- Carries force and current from the holder on a welding gun's ram to a replaceable cap. The ram is insulated from the holder.
- Datum: the lower face of the holder. Its socket has a 1:10 taper, 19 mm across at that face, and takes 22 mm of shank.
- The cap is 22 mm long and has a 1:10 socket, 15 mm at its mouth, that takes 9 mm. Its tip must lie 172 mm below the datum.
- A 6 mm water tube runs down the middle; the water must return round it.
- Force 4.5 kN, 6 kN at the peak, and 450 N from the side at the tip.
- 10 kA at 10% duty.
- Must come out with hand tools. 3,000 a year as first fitting.

The current decides the material: copper, in a hard grade because the side force puts about 125 MPa into the shank at the holder's face. It is turned from thick tube with a 10 mm bore, so water returns round the feed tube.

Both ends are 1:10 tapers, which seal and conduct without threads. The shoulders stay 3 mm clear of the holder and 2 mm clear of the cap, so the tapers always seat first. Between them the body is 30 mm across and 145 mm long. It has 628 mm² of copper, or 5 A/mm² rms. At the cap's mouth only 99 mm² are left, or 32 A/mm², so heating there depends on the water and must be tested. The thinnest place is the cap's end, where 6 kN gives 77 MPa.

Tapers stick, so two flats 26 mm apart, 16 mm long and near the holder, let a spanner twist the electrode loose.

The part in build123d (millimetres):

```python
"""Moving electrode. z = 0 is the shank's end, 22 above the holder's lower face, and z runs down toward the cap."""

import math
from typing import NamedTuple
from build123d import *

Z = Vector(0, 0, 1)
CUT = Mode.SUBTRACT
SNUG = 0.02  # interference of each taper in its socket, on the diameter
TAPER = 1 / 10  # of the electrodes' seats, on the diameter


class Seat(NamedTuple):
    """Round faces, recesses or bores with their floors at points, open toward way."""
    points: list
    way: Vector
    d: float
    height: float
    hole: float = 0  # diameter that is open before the cut
    lead: float = 0  # lead-in chamfer of a fitting bore


class Pad(NamedTuple):
    """A flat face within an outline, at a level on an axis; height is signed and points to the open side."""
    axis: str
    shape: list
    level: float
    height: float
    band: float = 1000  # width of the rim, where the middle is open


class Holes(NamedTuple):
    """Drilled holes with their mouths at points; tapped thread deep, or reamed."""
    points: list
    way: Vector
    d: float
    depth: float
    thread: float = 0
    pitch: float = 0
    ream: bool = False


class Cone(NamedTuple):
    """Taper sockets with their mouths, d across, at points."""
    points: list
    way: Vector
    d: float
    depth: float


class Shaft(NamedTuple):
    """A turned piece along z from 0: steps of (diameter, length) outside and inside. cones give the end diameter of the steps that taper."""
    outside: list
    inside: list = []
    chamfer: float = 0.5
    cones: dict = {}

    @property
    def length(self):
        return sum(length for d, length in self.outside)


def xyz(axis, u, v, level):
    """The point (u, v) of a drawing square to an axis: (y, z) for x, (x, z) for y, (x, y) for z."""
    return Vector({"x": (level, u, v), "y": (u, level, v), "z": (u, v, level)}[axis])


def polar(radius, angle, centre=(0, 0)):
    return centre[0] + radius * math.cos(math.radians(angle)), centre[1] + radius * math.sin(math.radians(angle))


def bearing_of(a, b):
    return math.degrees(math.atan2(b[1] - a[1], b[0] - a[0]))


def facing(at, way, across=None):
    """A place with its z along way and its x along across."""
    return Plane(origin=at, z_dir=way, x_dir=across).location


def rounded(*corners):
    """An outline, as a chain of circles (u, v, r), from corners (u, v, radius) in counter-clockwise order."""
    circles = []
    for before, (u, v, r), after in zip(corners[-1:] + corners, corners, corners[1:] + corners[:1]):
        come, go = bearing_of(before, (u, v)), bearing_of((u, v), after)
        turn = (go - come + 180) % 360 - 180
        r = math.copysign(r, turn)
        circles.append((*polar(r / math.cos(math.radians(turn / 2)), come + turn / 2 + 90, (u, v)), r))
    return circles


def oblong(u0, u1, v0, v1, r):
    return rounded((u0, v0, r), (u1, v0, r), (u1, v1, r), (u0, v1, r))


SHANK_TAPER, CAP_TAPER = (19, 22, 3), (15, 9, 2)  # ISO 1089 and ISO 5821: gauge diameter, length in the socket, gap to the shoulder
ELECTRODE_BORE = 10


def electrode(d, length):
    """A shank with a taper at each end."""
    (foot, collar), (tip, neck) = ([gauge + SNUG + TAPER * z for z in (-seated, gap)] for gauge, seated, gap in (SHANK_TAPER, CAP_TAPER))
    return Shaft([(foot, sum(SHANK_TAPER[1:])), (d, length), (neck, sum(CAP_TAPER[1:]))], cones={0: collar, 2: tip})


MOVING_ELECTRODE = electrode(30, 145)


def belt(shape):
    """Each circle of a chain with the angles at which a belt runs on and off it; a negative radius is a hollow."""
    off = [bearing_of(a, b) - math.degrees(math.acos((a[2] - b[2]) / math.dist(a[:2], b[:2]))) for a, b in zip(shape, shape[1:] + shape[:1])]
    return [(circle, come, come + (go - come) % 360 - (360 if circle[2] < 0 else 0)) for circle, come, go in zip(shape, off[-1:] + off, off)]


def wire(axis, shape, level):
    """The outline round a chain of circles."""
    if len(shape) == 1:
        return Wire.make_circle(shape[0][2], Plane(xyz(axis, *shape[0][:2], level), xyz(axis, 1, 0, 0), xyz(axis, 0, 0, 1)))
    arcs = [[xyz(axis, *polar(circle[2], angle, circle), level) for angle in (come, (come + go) / 2, go)] for circle, come, go in belt(shape)]
    return Wire([edge for arc, after in zip(arcs, arcs[1:] + arcs[:1]) for edge in (Edge.make_three_point_arc(*arc), Edge.make_line(arc[2], after[0]))])


def prism(axis, shape, start, end, edge=0, draft=0, both=False):
    """An outline extruded from start to end; it narrows by draft degrees, and its far edge (or both) is rounded."""
    way = xyz(axis, 0, 0, end - start)
    solid = Solid.extrude(Face(wire(axis, shape, start)), way)
    if draft:
        walls = [face for face in solid.faces() if abs(face.normal_at().dot(way)) < 1e-4]
        solid = solid.draft(walls, Plane(xyz(axis, 0, 0, start), z_dir=way), draft)
    levels = (start, end) if both else (end,)
    rims = [e for e in solid.edges() if any(abs(e.center().dot(xyz(axis, 0, 0, 1)) - level) < 1e-4 for level in levels)]
    return solid.fillet(edge, rims) if edge else solid


def section(profile):
    """A half section in the XZ plane from corners (r, z) or (r, z, fillet)."""
    face = Face(Wire.make_polygon([(p[0], 0, p[1]) for p in profile]))
    for r, z, radius in (p for p in profile if len(p) == 3):
        face = face.fillet_2d(radius, [face.vertices().sort_by_distance((r, 0, z))[0]])
    return face


def drill_point(d):
    """The length of a twist drill's point; drills over 25 are flat."""
    return d / 2 * math.tan(math.radians(31)) * (d <= 25)


def cone_line(cone):
    """Corners (r, z) of a taper socket, from its chamfered mouth."""
    return [(cone.d / 2 + 0.5, 0), *[((cone.d - TAPER * z) / 2, -z) for z in (0.5, cone.depth)]]


def cutters(feature):
    """The metal that a machined feature takes away."""
    if isinstance(feature, Pad):
        return [prism(feature.axis, feature.shape, feature.level, feature.level + feature.height)]
    r = feature.d / 2
    if isinstance(feature, Seat):
        mouth = [(r, feature.height - feature.lead), (r + feature.lead, feature.height)] if feature.lead else [(r, feature.height)]
        profile = list(dict.fromkeys([(0, 0), (r, 0), *mouth, (0, feature.height)]))
    elif isinstance(feature, Cone):
        profile = [(0, 0), *cone_line(feature), (0, -feature.depth)]
    else:
        core = r - feature.pitch / 2
        thread = [(r, -feature.thread), (core, -feature.thread)] if feature.thread else []
        profile = [(0, 0), (r, 0), *thread, (core, -feature.depth), (0, -feature.depth - drill_point(2 * core))]
    tool = Solid.revolve(section(profile), 360, Axis.Z)
    return [facing(p, feature.way) * tool for p in feature.points]


def machine(features):
    """Cuts features from the part that is being built."""
    if features:
        add([solid for feature in features for solid in cutters(feature)], mode=CUT, clean=False)


def steps_line(steps, chamfer_size, outward, cones=None):
    """Corners (r, z) of a stepped shaft (outward 1) or bore (-1), chamfered where an edge stands out."""
    line, z = [], 0
    ends = [(cones or {}).get(k, d) for k, (d, length) in enumerate(steps)]
    for k, (d, length) in enumerate(steps):
        drop = [outward * (d - ends[k - 1]) / 2 if k else d, outward * (ends[k] - steps[k + 1][0]) / 2 if steps[k + 1:] else d]
        first, last = (chamfer_size if fall >= chamfer_size else 0 for fall in drop)
        slope = (ends[k] - d) / 2 / length
        line += [(d / 2 - outward * first, z), (d / 2 + slope * first, z + first),
                 (ends[k] / 2 - slope * last, z + length - last), (ends[k] / 2 - outward * last, z + length)]
        z += length
    return list(dict.fromkeys(line))


def shaft_section(shaft):
    outside = steps_line(shaft.outside, shaft.chamfer, 1, shaft.cones)
    inside = steps_line(shaft.inside, shaft.chamfer, -1) or [(0, 0), (0, outside[-1][1])]
    return section(outside + inside[::-1])


def spanner_flats(shank):
    (_, start), (d, _) = shank.outside[:2]
    return [Pad("x", oblong(-24, 24, start + 6, start + 22, 7), side * (d / 2 - 2), side * 3) for side in (1, -1)]


shaft = MOVING_ELECTRODE
features = [Holes([(0, 0, 0)], -Z, ELECTRODE_BORE, MOVING_ELECTRODE.length + 1), *spanner_flats(MOVING_ELECTRODE)]

with BuildPart() as piece:
    revolve(shaft_section(shaft), Axis.Z)
    machine(features)

result = piece.part
```
